Our magnetic tank crawler must follow a straight cut, but small errors in its axles make it drift. One end of the front axle is to be shifted fore and aft by at least 0.15 mm each way, from outside, with a hook spanner. This piece does that and also carries the axle's 6001 bearing (12 × 28 × 8 mm).

Zero is the housing's side face, outward positive. The housing's bore is 40 mm H7, 10 mm deep, centred 0.5 mm below the axle's nominal centre. The bearing lies from −7 to +1. A 22 mm bronze ring is pressed in from outside afterwards, from +1.5 to +3.5. An M4 set screw comes from the front at −4.5 and locks the setting.

A worm meshes with the axle's worm wheel from above, so no setting may raise the axle. The tank's wall is 36 mm below the axle. Expect water and garnet, and 800 N across the bearing in a jam. Yearly need: 300.

An eccentric does the steering without any extra moving part. The spigot, 39.97 mm, is 0.5 mm off the bearing's centre. Turning the piece by 20° shifts the axle's end by 0.5 × sin 20° = 0.17 mm.

At the middle setting the spigot's centre lies straight below the axle. The axle is then at its highest, and turning either way lowers it, by 0.03 mm at 20°. So it can't be pressed into the worm.

I turn the body from 6061-T6 and mill the eccentric spigot and two notches, 8 mm long and 2 mm deep, in the 68 mm flange for the hook spanner. The flange clears the tank's wall by 2 mm. The set screw bears in a groove 4 mm wide, so its burrs stay below the spigot's surface and the piece can still be turned. The groove also keeps it from working out.

The bearing sits between a shoulder and a circlip. The 22 mm opening beyond takes the bronze ring. Paint goes on with the fits masked.

The part in build123d (millimetres):

```python
"""Tracking adjuster. Turned by its notches, and locked by the set screw in its groove, it steers the axle: 20 degrees move this end by 0.17.
Drawn at its middle setting, with X pointing up and Z outward along the axle."""

from build123d import *

WIDTH = 134
SIDE = WIDTH / 2
LOBE_R = 34
WELL_OUT = 57
AXLE_BEARING_Y = 60
CAP_CLIP_T = 1.2
GROOVE_PLAY = 0.1
CAP_GROOVE_D, CAP_GROOVE = 29.4, (AXLE_BEARING_Y - SIDE - CAP_CLIP_T - GROOVE_PLAY, AXLE_BEARING_Y - SIDE)  # DIN 472 28
CAP_T, CAP_SPIGOT, CAP_PLAY, CAP_LEAD = 4, 38, 0.03, 0.5
CAP_REBATE_D, CAP_REBATE = 60, 1  # behind the flange, for a puller's claws
CAP_SCREW_Y = 62.5
COPPER_D = 22
ADJUSTER_NOTCH, ADJUSTER_NOTCH_DEPTH = 8, 2
ADJUSTER_D, ADJUSTER_THROW = 40, 0.5  # its spigot lies below the axle, so that no setting presses the wheel into its worm
ADJUSTER_GROOVE = (CAP_SCREW_Y - SIDE - 2, CAP_SCREW_Y - SIDE + 2)
BEARINGS = {"708": (8, 12.5, 22, 7), "686": (6, 8.2, 13, 5), "6001": (12, 17.1, 28, 8), "6801": (12, 14.9, 21, 5)}  # ISO 15: bore, inner ring, outside, width
BOTH = (-1, 1)
CUT = Mode.SUBTRACT
Z = Vector(0, 0, 1)


def rod(d, start, end, mode=Mode.ADD):
    """A round boss from one point to another."""
    way = Vector(end) - Vector(start)
    with Locations(Plane(start, z_dir=way)):
        Cylinder(d / 2, way.length, align=(Align.CENTER, Align.CENTER, Align.MIN), mode=mode)


def bore(d, start, end):
    rod(d, start, end, CUT)


def axial_bore(d, z0, z1):
    bore(d, (0, 0, z0), (0, 0, z1))


def turned(*corners):
    """Half section of a turned piece, from (diameter, z) corners."""
    with BuildSketch(Plane.XZ) as section:
        with BuildLine():
            Polyline([(d / 2, z) for d, z in corners], close=True)
        make_face()
    return section.sketch


def groove(d, z0, z1):
    """A ring groove from outside, down to diameter d."""
    revolve(turned((d, z0), (d + 8, z0), (d + 8, z1), (d, z1)), Axis.Z, mode=CUT)


def cap_body(spigot):
    """Flange, spigot and the seats of an axle's bearing and gland; z = 0 is the housing's side."""
    inner, seat, (_, _, outside, width) = WELL_OUT - SIDE, AXLE_BEARING_Y - SIDE, BEARINGS["6001"]
    with BuildPart() as part:
        revolve(turned((outside + 0.6, inner), (spigot - 2 * CAP_LEAD, inner), (spigot, inner + CAP_LEAD), (spigot, 0),
                       (CAP_REBATE_D, 0), (CAP_REBATE_D, CAP_REBATE), (2 * LOBE_R, CAP_REBATE), (2 * LOBE_R, CAP_T - 0.8), (2 * LOBE_R - 1.6, CAP_T),
                       (COPPER_D, CAP_T), (COPPER_D, seat + width), (outside, seat + width), (outside, inner + 0.3)), Axis.Z)
        axial_bore(CAP_GROOVE_D, *CAP_GROOVE)
    return part.part


def adjuster_blank():
    body = cap_body(ADJUSTER_D + 6 * ADJUSTER_THROW)
    with BuildPart() as part:
        add(body)
        groove(CAP_SPIGOT, *ADJUSTER_GROOVE)
    return part.part


blank, inner, spigot = adjuster_blank(), WELL_OUT - SIDE, ADJUSTER_D - CAP_PLAY
waste = turned((spigot - 2 * CAP_LEAD, inner), (spigot, inner + CAP_LEAD), (spigot, 0), (spigot + 10, 0), (spigot + 10, inner))
with BuildPart() as part:
    add(blank)
    revolve(Pos(-ADJUSTER_THROW, 0) * waste, Axis((-ADJUSTER_THROW, 0, 0), Z), mode=CUT)
    with BuildSketch():
        with Locations([(0, s * LOBE_R) for s in BOTH]):
            SlotOverall(ADJUSTER_NOTCH, 2 * ADJUSTER_NOTCH_DEPTH)
    extrude(amount=CAP_T, mode=CUT)

result = part.part
```
